A label for the zero position of a robot's base joint, fixed to the side of the shoulder casting.

- It lies on a painted cylindrical neck, 133 mm in radius. The plain band there is about 48 mm high, between a coloured ring and a curved blend.
- The lettering needs a field of 50 × 20 mm.
- The wall behind is the arm's watertight shell and mustn't be pierced.
- People brush past it, and it is hosed down: no lifted edges.
- 800 a year.

The wall can't be drilled, so the label is glued, and it then has to match the neck closely or its ends would lift. It is laser-cut from 5052 sheet, which rolls without cracking, and rolled to an inside radius of 133.05 mm, leaving 0.05 mm for the glue.

At 56 mm along the curve and 24 mm high it holds the lettering with a margin, and stays within the plain band. The sheet is 0.8 mm thick: it keeps its curve before bonding and hardly stands out from the neck. It has no holes. Deburring takes the sharpness off the edges before painting.

The model, in CadQuery:

```python
"""Zero plate."""

import math
import cadquery as cq

BOND = 0.05
SHOULDER = dict(down=(133, 158))
ZERO_PLATE = (56, 24)
LABEL = 0.8


def rolled(radius, thick, width, angle):
    """A strip rolled about Z, from +x on through the angle; radius is its inside."""
    return (
        cq.Workplane("XZ")
        .moveTo(radius + thick / 2, width / 2)
        .rect(thick, width)
        .revolve(angle, (0, 0, 0), (0, 1, 0))
    )


def label_strip(size):
    r = SHOULDER["down"][0] + BOND
    return r, LABEL, size[1], math.degrees(size[0] / r)


result = rolled(*label_strip(ZERO_PLATE))
```
